An ultrasonic module looks out through this upright plate at the front of a children's robot, and the result should read as a face. Origin: midway between the module's two round cans, on the plate's back face; x across, y up.

The module lies against the back. Its board is 45 × 20.6 mm with fixing holes at (±20.5, ±8.5) for M1.6 screws. Its cans are 16 mm wide and 12 mm long, at x ±13. Solder tails of a four-pin row, 7.5 mm long, stand out at y 8, and a crystal, 10.4 × 3.8 mm and 3.2 mm high, at y -7.7.

Below is a horizontal foot, 3 mm thick, with its top at y -18. It has a notch 16.6 mm wide in the middle, and M2 × 8 screws come up through it at x ±14, 1.5 mm in front of your back face.

The head pans quickly and gets bumped. It can reach 22 mm above the cans' centres. Annual quantity 3,000.

The plate must stand on edge on a flat foot, with no bracket or glue. Laser-cut 3 mm acrylic does it with a tongue and two T-slots.

The tongue is 16 mm wide and 5 mm long, so it passes through the foot and stops sideways movement. On each side of it a 2.2 mm slot takes an M2 screw, with a cross pocket of 4.2 × 2.1 mm for its nut. The 3 mm thickness puts the screws at mid-plate.

The cans pass through 16.6 mm holes, 0.3 mm clear all round. Openings for the solder tails and the crystal let the module's board lie flat against the back. Four 2.2 mm holes take its M1.6 screws.

The plate is 48 mm wide, which leaves 2.7 mm outside each can's hole. Only 1.4 mm is left between that hole and the opening for the solder tails; this is the first place to watch if it is bumped. The top corners rise to two ears at y 19, so the cans read as eyes.

The model, in CadQuery:

```python
"""Head plate. Flat as cut: the origin between the eyes, on the back face."""

import cadquery as cq

ACRYLIC, CUT_PLAY = 3, 0.3                    # play on each side of what sits in a laser-cut opening
FACE_W, FACE_BELOW, EAR_TOP, BROW, CROWN, CROWN_W = 48, 18, 19, 14.3, 15.3, 22
TONGUE_W, TONGUE_L, T_SLOT_X, T_NUT_Z = 16, 5, 14, 1.6
EYE_X = 13
EYE_D = 16
SONAR_HOLE_X = 20.5
SONAR_HOLE_Z = 8.5
HEADER_Z, CRYSTAL_Z = 8, -7.7

half = [(TONGUE_W / 2, -FACE_BELOW - TONGUE_L), (TONGUE_W / 2, -FACE_BELOW), (FACE_W / 2, -FACE_BELOW), (FACE_W / 2, EAR_TOP), (FACE_W / 2 - 3, EAR_TOP),
        (14.5, BROW), (CROWN_W / 2, BROW), (CROWN_W / 2, CROWN)]
header = cq.Workplane("XY", origin=(0, HEADER_Z, 0)).rect(12, 3.6).extrude(ACRYLIC).edges("|Z").fillet(0.8)

plate = (
    cq.Workplane("XY")
    .polyline(half + [(-x, y) for x, y in reversed(half)]).close()
    .extrude(ACRYLIC)
    .edges("|Z").filter(lambda e: abs(e.Center().x) > FACE_W / 2 - 4).fillet(1.5)
    .faces(">Z").workplane(origin=(0, 0, 0))
    .pushPoints([(-EYE_X, 0), (EYE_X, 0)])  # seats of an HC-SR04
    .hole(EYE_D + 2 * CUT_PLAY)
    .rarray(2 * SONAR_HOLE_X, 2 * SONAR_HOLE_Z, 2, 2)
    .hole(2.2)
    .cut(header)
    .pushPoints([(0, CRYSTAL_Z)])
    .slot2D(11.4, 4.6)
    .cutThruAll()
    .pushPoints([(x, -FACE_BELOW + 6 / 2) for x in (-T_SLOT_X, T_SLOT_X)])  # T-slots for M2 nuts
    .rect(2.2, 6)
    .cutThruAll()
    .pushPoints([(x, -FACE_BELOW + T_NUT_Z + 2.1 / 2) for x in (-T_SLOT_X, T_SLOT_X)])
    .rect(4.2, 2.1)
    .cutThruAll()
)

result = plate
```
